Where a tubular strut meets its metal head fitting, a bare step is left. We need a part that covers it and gives a 25 mm harness strap somewhere to hang, on either side of the strut.

Heights are from the tube's upper end:
- tube: 30 mm outside diameter, below 0;
- fitting's spigot: 27.9 mm in diameter, from 0 up to 17 mm, where a 30 mm square block begins;
- two M2.5 threads in the spigot's outward face, at 4.5 and 12.5 mm.

The strap is 1 mm thick and hangs down beside the tube. Someone may pick up the whole 4.5 kg device by it: 44 N. The strut's own load does not pass through this part. Clothing rubs on it, from -20 to 50 °C. Yearly need: 300.

This is a cover with two strap loops, lightly loaded, so sintered PA12 suits it and no tool is needed for the cross openings.

The body is a 34 mm sleeve, 21 mm long. It fills the 17 mm of bare spigot with a 28.2 mm bore and laps 4 mm over the tube's end with a 30.2 mm one, which hides the step. Two sunk M2.5 screws hold it, in a raised pad that stands 1 mm out from the sleeve so the heads have enough depth.

A plate 48 × 33 mm and 5.5 mm thick crosses the sleeve. A slot 2.5 × 29 mm on each side takes the 25 mm strap and leaves a bar 4 mm wide. Having both sides lets one part serve either strut.

With 44 N hanging from it, the bar sees 44 × 29 / 8 = 160 N mm, or 8 MPa.

CAD program (build123d, mm):

```python
"""Top collar. Z runs up the strut, with the tube's upper end at Z = 244, and -Y faces outward."""

import math
from build123d import *

UPPER_TUBE, UPPER_Z = (30, 28), (74, 244)
COLLAR_D = 34
BLOCK_Z = (261, 284)
COLLAR_SCREWS = (248.5, 256.5)
ADD = Mode.ADD
CUT = Mode.SUBTRACT
CENTRE = [(0, 0)]


def block(x, y, z, mode=ADD, plane=Plane.XY):
    """A box between pairs of limits."""
    (x0, x1), (y0, y1), (z0, z1) = sorted(x), sorted(y), sorted(z)
    add(plane * Solid.make_box(x1 - x0, y1 - y0, z1 - z0, Plane((x0, y0, z0))), mode=mode)


def bosses(d, z, at=CENTRE, mode=ADD, plane=Plane.XY):
    add([plane * Solid.make_cylinder(d / 2, abs(z[1] - z[0]), Plane((x, y, min(z)))) for x, y in at], mode=mode)


def holes(d, z, at=CENTRE, plane=Plane.XY):
    bosses(d, z, at, CUT, plane)


def turned(profile, mode=ADD, at=CENTRE, plane=Plane.XY):
    """A half section of (radius, z) points, revolved."""
    with BuildSketch(Plane.XZ) as half:
        Polygon(*profile, align=None)
    solid = revolve(half.sketch, Axis.Z, mode=Mode.PRIVATE)
    add([plane.location * Pos(x, y) * solid for x, y in at], mode=mode)


def countersinks(d, top, bottom, at, plane=Plane.XY):
    """Clearance holes for ISO 10642 screws of size d, whose heads lie flush at top."""
    head, hole, down = 1.12 * d, d / 2 + 0.2, math.copysign(1, bottom - top)
    turned([(0, bottom), (hole, bottom), (hole, top + down * (head - hole)), (head, top), (0, top)], CUT, at, plane)


def slab(sketch, z, mode=ADD, plane=Plane.XY):
    """A sketch extruded between two heights over a plane."""
    return extrude(plane.offset(z[0]) * sketch, z[1] - z[0], dir=plane.z_dir, mode=mode)


def outline(points, r=0, inset=0):
    with BuildSketch() as s:
        Polygon(*points, align=None)
        if inset:
            offset(amount=-inset, kind=Kind.INTERSECTION)
        if r:
            fillet(s.vertices(), r)
    return s.sketch


def rounded(x, y, r):
    return outline([(x[0], y[0]), (x[1], y[0]), (x[1], y[1]), (x[0], y[1])], r)


r, top = COLLAR_D / 2, BLOCK_Z[0]
with BuildPart() as p:
    bosses(COLLAR_D, (UPPER_Z[1] - 4, top))
    for z in (247, 254):
        turned([(r - 0.7, z), (r, z), (r, z + 2), (r - 0.7, z + 2)], CUT)
    block((-5.5, 5.5), (-r - 1, -10), (UPPER_Z[1] - 1, top))
    block((-13, 13), (10, r + 0.5), (UPPER_Z[1] - 4, top))
    slab(rounded((-24, 24), (-16.5, 16.5), 2), (251, 256.5))  # strap bars
    for x in ((17.5, 20), (-20, -17.5)):
        block(x, (-14.5, 14.5), (250, top), CUT)
    holes(UPPER_TUBE[1] + 0.2, (UPPER_Z[1], top))
    holes(UPPER_TUBE[0] + 0.2, (UPPER_Z[1] - 4, UPPER_Z[1]))
    countersinks(2.5, r + 1, 10, [(0, z) for z in COLLAR_SCREWS], Plane.XZ)

result = p.part
```
